- Closes over a steering wheel's rim from outside and presses it against an inner jaw.
- Datum: the axis of a 5 mm hinge pin; x outward, z up.
- Arm: 35 mm wide and 8 mm thick. Its two ears, rounded to 4 mm about the pin, leave a gap of 25.5 mm that reaches 6.6 mm inward.
- The inner jaw's knuckle, 15.8 mm wide, sits in the middle of the same pin.
- Rim: typically 36 mm thick, centre at x = 23, z = −48. A 2.5 mm rubber pad lies between rim and jaw.
- An M6 bolt comes from the inner jaw at z = −78. Loosened, it must swing out downward without its wing nut coming off; the nut's foot is 13 mm across.
- The tightened nut must not slip out.
- Bolt force: 1.2 kN if the nut is overtightened by hand.
- The jaw opens outward by 90°.
- 120 pieces a year.

The jaw runs down at 45° over the rim, then hangs plumb, with its inner face at x = 43. That squeezes the pad by 0.5 mm on a 36 mm rim.

The overtightened bolt sets the material. It pulls 30 mm below the grip, so the 35 × 5 mm section sees 1,200 × 30 / 146 = 247 MPa. That is close to the yield of 6061-T6, but about half that of 7075-T6.

The profile is milled along the pin, in one pass round slope and knuckle. At the hinge the jaw narrows to 25.3 mm between the arm's ears. A 16 mm notch leaves two ears of 4.65 mm beside the inner knuckle.

A 6.6 mm slot, open at the bottom, lets the bolt swing out. The nut sits in a recess 14 mm across and 1 mm deep, which it cannot leave until it is loosened.

The part in build123d (millimetres):

```python
"""Outer jaw."""

import math
from build123d import *

DOWN = (Align.CENTER, Align.CENTER, Align.MAX)
CLEAR = {2.5: 2.9, 3: 3.4, 4: 4.5, 5: 5.5, 6: 6.6}  # clearance holes, ISO 273 medium
SLOT_W = CLEAR[6]
ARM_W = 35
ARM_T = 8
PIN_D = 5
NOTCH_W = 16
NOTCH_R = 2.5
EARS_W = 25.5
JAW_T, JAW_OUT, JAW_DROP, JAW_CORNER = 5, 48, 89, 6  # outer face and lower end, from the hinge pin
JAW_FLAT, JAW_SHOULDER, JAW_PLAY, JAW_BEND_R = 6.5, 4.5, 0.2, 6.5
JAW_NOTCH = 12
BOLT_DROP, BOLT_RISE = 78, 3  # from the hinge pin, so that the thread passes clear under the thickest rim; the outer jaw's slot runs on so far above the bolt
NUT_SEAT_D, NUT_SEAT = 14, 1  # a recess that the wing nut can't leave until it is undone


def sunk(d, depth):
    """A plain or flat-bottomed hole, down from the places in use."""
    Cylinder(d / 2, depth, align=DOWN, mode=Mode.SUBTRACT)


def flat_outline(points, z, r):
    face = Face(Wire.make_polygon([(x, y, z) for x, y in points]))
    return face.fillet_2d(r, face.vertices())


def box_outline(x0, x1, y0, y1, r, z=0):
    return flat_outline([(x0, y0), (x1, y0), (x1, y1), (x0, y1)], z, r)


def facing(x=0.0, y=0.0, z=0.0, way=(0, 0, 1)):
    """A place whose z axis points the given way."""
    return Plane((x, y, z), z_dir=way).location


KNUCKLE_R = ARM_T / 2
PIN_HOLE = PIN_D + 0.05


def outer_jaw_outline():
    """Seen along the pin: flat from the knuckle, down at 45 degrees over the rim, then plumb."""
    inset = JAW_T * math.sqrt(2)
    knee = JAW_FLAT + KNUCKLE_R - JAW_OUT
    with BuildSketch() as outline:
        Polygon((0, KNUCKLE_R), (0, -KNUCKLE_R), (JAW_FLAT + 2 * KNUCKLE_R - inset, -KNUCKLE_R), (JAW_OUT - JAW_T, knee + JAW_T - inset), (JAW_OUT - JAW_T, -JAW_DROP), (JAW_OUT, -JAW_DROP),
                (JAW_OUT, knee), (JAW_FLAT, KNUCKLE_R), align=None)
        near = lambda *places: [outline.vertices().sort_by_distance((*place, 0))[0] for place in places]
        fillet(near((JAW_OUT - JAW_T, knee + JAW_T - inset), (JAW_FLAT + 2 * KNUCKLE_R - inset, -KNUCKLE_R)), JAW_BEND_R)
        fillet(near((JAW_OUT, knee), (JAW_FLAT, KNUCKLE_R)), KNUCKLE_R)
        Circle(KNUCKLE_R)
    return outline.sketch


def jaw_notch():
    return box_outline(-ARM_T, JAW_NOTCH, -NOTCH_W / 2, NOTCH_W / 2, NOTCH_R, KNUCKLE_R)


with BuildPart() as jaw:
    extrude(Plane.XZ * outer_jaw_outline(), ARM_W / 2, both=True)
    fillet(jaw.edges().filter_by(Axis.X).group_by(Axis.Z)[0], JAW_CORNER)
    for s in (-1, 1):  # steps for the arm's ears
        with Locations((JAW_SHOULDER - ARM_T, s * (EARS_W - JAW_PLAY + ARM_W) / 2, 0)):
            Box(2 * ARM_T, ARM_W, 2 * ARM_T, mode=Mode.SUBTRACT)
    with Locations(facing(0, NOTCH_W, 0, (0, 1, 0))):
        sunk(PIN_HOLE, 2 * NOTCH_W)
    extrude(jaw_notch(), -3 * ARM_T, mode=Mode.SUBTRACT)
    with BuildSketch(Plane.YZ.offset(JAW_OUT)):  # open below, so that the loosened bolt swings out
        with Locations((0, -JAW_DROP)):
            SlotCenterToCenter(2 * (JAW_DROP - BOLT_DROP + BOLT_RISE), SLOT_W, rotation=90)
    extrude(amount=-JAW_T, mode=Mode.SUBTRACT)
    with Locations(facing(JAW_OUT, 0, -BOLT_DROP, (1, 0, 0))):
        sunk(NUT_SEAT_D, NUT_SEAT)

result = jaw.part
```
